A welded steel deck frame, triangular with cut corners, needs a walking surface over its top; twelve a year, indoors. From the deck's centre, with x toward the front corner, the corner faces lie at 1,075 mm and are 250 mm wide, and the long sides lie at 645.75 mm. The frame's edge tubes are 100 mm wide, and three joists, 50 mm wide, run square to the corner directions at 400 mm. A cockpit stands on two flat bars, 80 × 770 mm, which lie across the surface at x = 400 and x = -185, with M10 bolts at y = ±355 that pass into the joists. A 120 kg person may step anywhere. The frame moves with the platform, so its mass counts.

Everything here rides on the legs, so the skin is aluminium: 2.09 m² × 5 mm × 2,680 kg/m³ = 28 kg, a third of the same sheet in steel. 5052-H32 stands indoors without paint. The skin is laser-cut in one piece, 1,987 × 1,721 mm, which needs sheet 2 m wide.

Eighteen M4 screws hold it, four along each long edge tube and two on each joist. Their heads are countersunk, because the front bar lies over two of them and feet pass over the rest. Four 12 mm holes let the cockpit's bolts through, so the skin is only squeezed there and the joists carry the load. A welded frame is never exact, so the skin serves as the jig for drilling it.

The middle bay is the soft spot. A disc of 375 mm radius, the largest that fits in it, would give 4 to 10 mm under one person, depending on how firmly its edge is held. The bay itself is larger, so this is to be tested.

CAD program (OpenSCAD, mm):

```openscad
// Deck skin.

$fn = 96;
eps = 0.01;

CORNERS = [0, 120, 240];
DECK_R = 1075;
DECK_CUT = 250;
SKIN_T = 5;
BEAM = 100;
JOIST_R = 400;
DECK_SIDE_R = DECK_R / 2 + DECK_CUT / 2 * cos(30);
SKIN_BOLTS_BEAM = [-750, -250, 250, 750];
SKIN_BOLTS_JOIST = [-150, 150];
SLEEPER_BOLT_Y = 355;
SLEEPER_X = [JOIST_R, SLEEPER_BOLT_Y * sqrt(3) - 2 * JOIST_R];  // over the joists
CLEAR_M4 = 4.5;
COUNTERSINK = 9;
COCKPIT_BOLT_D = 12;
CORNER_FILLET = 8;

// The point r out along the angle, and side to the left of that line.
function polar(r, angle, side = 0) =
    [r * cos(angle) - side * sin(angle), r * sin(angle) + side * cos(angle)];

COCKPIT_BOLTS = [for (x = SLEEPER_X, s = [-1, 1]) [x, s * SLEEPER_BOLT_Y]];
SKIN_BOLTS = [
    for (a = CORNERS)
        for (row = [[DECK_SIDE_R - BEAM / 2, 60, SKIN_BOLTS_BEAM], [JOIST_R, 0, SKIN_BOLTS_JOIST]])
            for (s = row[2])
                polar(row[0], a + row[1], s)
];

module outline() {
    offset(r = CORNER_FILLET)
        offset(delta = -CORNER_FILLET)
            polygon([for (a = CORNERS, s = [-1, 1]) polar(DECK_R, a, s * DECK_CUT / 2)]);
}

module plain(spots, d) {
    for (p = spots)
        translate([p[0], p[1], -eps])
            cylinder(d = d, h = SKIN_T + 2 * eps);
}

module countersinks(spots, d, countersink) {
    depth = (countersink - d) / 2;
    for (p = spots)
        translate([p[0], p[1], SKIN_T - depth])
            cylinder(r1 = d / 2, r2 = countersink / 2 + eps, h = depth + eps);
}

module deck_skin_holes() {
    plain(SKIN_BOLTS, CLEAR_M4);
    countersinks(SKIN_BOLTS, CLEAR_M4, COUNTERSINK);
    plain(COCKPIT_BOLTS, COCKPIT_BOLT_D);
}

difference() {
    linear_extrude(SKIN_T) outline();
    deck_skin_holes();
}
```
